Operators open the front door of a laser cabinet to reach the units inside. Live 380 V terminals stand on a tray at the top. This part shuts them off from the door.

Heights are from the tray's underside.
- It stands at the tray's front edge, between steel side walls 546 mm apart.
- The lid's underside is at 154 mm. The lid is screwed down and needs a little play.
- No gap along its edges may let a 12 mm test finger through. Where leads cross, the finger may enter: it is 80 mm long, and the nearest live terminal is over 100 mm away.
- Two bundles of leads cross it 54 mm up: three earth leads of 4 mm, 80 mm left of the centre, and eight control leads of 5 mm, 138 mm right of it. They must not chafe.
- It must not come off without tools, and must be earthed with the cabinet.
- One per cabinet, 200 a year.

A fixed metal wall is the surest guard: it can't be left off after service, and once welded between the side walls it is earthed through them. It is a flat rectangle of 2 mm DC01, 546 × 149 mm, laser-cut and powder-coated with the cabinet. Welded at both ends, it needs no bent edges.

It starts level with the tray's underside, so no slit opens along the tray's front. At the top it leaves 5 mm under the lid, enough for play and too little for the 12 mm finger.

Each bundle has its own 40 mm hole. That size takes a catalogue rubber grommet for 2 mm sheet with a 22 mm bore, which holds eight 5 mm leads and covers the cut edge. Separate holes let each bundle run straight.

CAD program (build123d, mm):

```python
"""Tray guard. z is the height from the floor, and the tray's underside lies at z = 1006. Seen from the door, x runs to the right from the cabinet's centre, and y runs back from the door's face."""

import math
from build123d import *

CABINET_W = 550
CABINET_TOP = 1162
SHEET = 2
ON_Y = Plane.ZX
CUT = Mode.SUBTRACT


def rect(u0, u1, v0, v1, r=0):
    return [(u0, v0, r), (u1, v0, r), (u1, v1, r), (u0, v1, r)]


def corners(points):
    """For each corner (u, v, radius) of a closed outline: the corner, the ways to its neighbours, and its radius."""
    spots = [Vector(p[0], p[1]) for p in points]
    return [(p, (spots[k - 1] - p).normalized(), (spots[(k + 1) % len(spots)] - p).normalized(), points[k][2] if len(points[k]) > 2 else 0) for k, p in enumerate(spots)]


def outline(points):
    """A sketch of straight lines with rounded corners."""
    arcs = []
    for p, a, b, r in corners(points):
        half = math.radians(a.get_angle(b)) / 2
        arcs.append((p + a * (r / math.tan(half)), p + (a + b).normalized() * (r / math.sin(half) - r), p + b * (r / math.tan(half))) if r else (p, p, p))
    edges = []
    for arc, following in zip(arcs, arcs[1:] + arcs[:1]):
        if arc[0] != arc[2]:
            edges.append(Edge.make_three_point_arc(*arc))
        if (following[0] - arc[2]).length > 1e-5:
            edges.append(Edge.make_line(arc[2], following[0]))
    return Face(Wire(edges))


def pad(points, plane, low, high, mode=Mode.ADD):
    return extrude(plane.offset(low) * outline(points), amount=high - low, dir=plane.z_dir, mode=mode)


def boss(d, plane, low, high, at=((0, 0),), mode=Mode.ADD):
    discs = [plane.offset(low) * Pos(u, v) * Face(Wire.make_circle(d / 2)) for u, v in at]
    return extrude(discs, amount=high - low, dir=plane.z_dir, mode=mode)


INSIDE = CABINET_W / 2 - SHEET
LID_FRONT = 209
TRAY_Z = 1010
TRAY_LEDGE = TRAY_Z - SHEET
TRAY_FRONT, GUARD_WAYS, GUARD_HOLE = LID_FRONT + 20, [(1060, -80), (1060, 138)], 40

with BuildPart() as guard:
    pad(rect(TRAY_LEDGE - SHEET, CABINET_TOP - 7, -INSIDE, INSIDE), ON_Y, TRAY_FRONT - SHEET, TRAY_FRONT)
    boss(GUARD_HOLE, ON_Y, TRAY_FRONT - SHEET, TRAY_FRONT, GUARD_WAYS, CUT)

result = guard.part
```
